A long gear carries the drive of a toy robot's wheel past its slip clutch: it takes the turn from a nylon pinion (10 teeth, module 0.5, shift +0.3), slows it 4:1, and drives a nylon output gear (32 teeth, module 0.6, shift -0.3). Both mates turn on one common line, 12.65 mm from this gear's own 2 mm steel pin. From the gear's inner end, the pinion fills -0.5 to 4.1 mm, a clutch disc 16.4 mm across 11.2 to 12.8 mm, and the output gear 13.4 to 20.4 mm, with case walls at -0.2 and 21.8 mm. The clutch slips when the output gear carries 0.3 N m. Yearly need: 200,000.

With both mates on one line, the two meshes must share a centre distance. The output pair, module 0.6 with 10 and 32 teeth, sets it at 12.6 plus 0.05 of clearance. The 40-tooth wheel of module 0.5 meets it with a shift of -0.1.

When the clutch slips, the pinion carries 0.3 / 3.2 = 0.094 N m, which is 31 N at its 3 mm radius. That is why this pinion has the coarser module and is 7.2 wide. On the wheel's teeth it is 9.4 N, about 21 MPa over 3 mm.

A tapered collar joins wheel and pinion, slim enough to pass the clutch disc by about half a millimetre. The bore fits the pin over the outer 12 mm and opens slightly toward the wheel's end. I mould it in acetal, to run against nylon, with three gates in the wheel's sunk web.

The model, in CadQuery:

```python
"""Third gear."""

import math
import cadquery as cq

DRAFT = 1


def slope(degrees):
    return math.tan(math.radians(degrees))


def polar(radius, degrees):
    return radius * math.cos(math.radians(degrees)), radius * math.sin(math.radians(degrees))


def turned(outline):
    """The outline (radius, height) revolved about the z axis."""
    return cq.Workplane("XZ").polyline(outline).close().revolve(360, (0, 0, 0), (0, 1, 0))


def rod(d, start, end, draft=0):
    """A round bar along the z axis that narrows from start to end by the draft."""
    return turned([(0, start), (d / 2, start), (d / 2 - abs(end - start) * slope(draft), end), (0, end)])


MODULE, LAST_MODULE, SHIFT, BACKLASH, PRESSURE_ANGLE = 0.5, 0.6, 0.3, 0.04, 20
PINION_TEETH = 10
THIRD_TEETH = 40
OUTPUT_TEETH = 32
LAST_CENTRES = LAST_MODULE * (PINION_TEETH + OUTPUT_TEETH) / 2 + 0.05  # of the third stage too
THIRD_SHIFT = (LAST_CENTRES - 0.05) / MODULE - (PINION_TEETH + THIRD_TEETH) / 2 - SHIFT
WHEEL_FACE = 3
LAST_FACE = 7.2
PINION_ADDENDUM, WHEEL_ADDENDUM = 0.95, 1.1  # in modules
THRUST_D = 3.8
WHEEL_BOSS = 0.6
LAST_BOSS = 1.6
WEB_DEPTH = 1  # the gates lie in it
THIRD_L = 21.6
RUNNING_FIT = 0.1
BORE_LAND = 12
PIN_D = 2


def tip_radius(teeth, shift, module=MODULE):
    return module * (teeth / 2 + shift + (PINION_ADDENDUM if teeth == PINION_TEETH else WHEEL_ADDENDUM))


def involute(height, teeth, shift, module=MODULE):
    """The outline of a spur gear at a height: a pinion has a tooth on x, and a wheel a gap."""
    pitch, turn = module * teeth / 2, 0 if teeth == PINION_TEETH else 180 / teeth
    base, root, tip = pitch * math.cos(math.radians(PRESSURE_ANGLE)), pitch + module * (shift - 1.25), tip_radius(teeth, shift, module)
    middle = (base + tip) / 2

    def roll(radius):
        angle = math.acos(base / radius)
        return math.tan(angle) - angle

    def half(radius):
        thickness = module * (math.pi / 2 + 2 * shift * slope(PRESSURE_ANGLE)) - BACKLASH
        return math.degrees(thickness / (2 * pitch) + roll(pitch) - roll(radius))

    def at(radius, way, k):
        return polar(radius, turn + 360 * k / teeth + way * half(radius))

    outline = cq.Workplane("XY", origin=(0, 0, height)).moveTo(*at(base, -1, 0))
    for k in range(teeth):
        outline = (
            outline.threePointArc(at(middle, -1, k), at(tip, -1, k))
            .lineTo(*at(tip, 1, k))
            .threePointArc(at(middle, 1, k), at(base, 1, k))
            .threePointArc(polar(root, turn + 360 * (k + 0.5) / teeth), at(base, -1, k + 1))
        )
    return outline.close()


def running_bore(d, length):
    """Parallel over its land, with a lead-in at each end."""
    bore = (d + RUNNING_FIT) / 2
    return turned([(0, 0), (bore + 0.2, 0), (bore, max(0.2, length - BORE_LAND)), (bore, length - 0.2), (bore + 0.2, length), (0, length)])


def compound_gear(teeth, shift, module, face, boss, length):
    """A wheel of so many teeth, a collar, and a pinion of that module and face, between two thrust bosses."""
    top, foot = WHEEL_BOSS + WHEEL_FACE, length - boss - face
    rim = MODULE * teeth / 2 - 2.1
    web = turned([(2.6, WHEEL_BOSS), (rim, WHEEL_BOSS), (rim - 0.2, WHEEL_BOSS + WEB_DEPTH), (2.8, WHEEL_BOSS + WEB_DEPTH)])
    return (
        involute(WHEEL_BOSS, teeth, shift).extrude(WHEEL_FACE)
        .union(rod(2 * tip_radius(PINION_TEETH, SHIFT, module) + 0.2, foot, top, -2 * DRAFT))
        .union(involute(foot, PINION_TEETH, SHIFT, module).extrude(face))
        .union(rod(THRUST_D, WHEEL_BOSS, 0, DRAFT))
        .union(rod(THRUST_D, foot + face, length, 3 * DRAFT))
        .cut(running_bore(PIN_D, length))
        .cut(web)
    )


result = compound_gear(THIRD_TEETH, THIRD_SHIFT, LAST_MODULE, LAST_FACE, LAST_BOSS, THIRD_L)
```
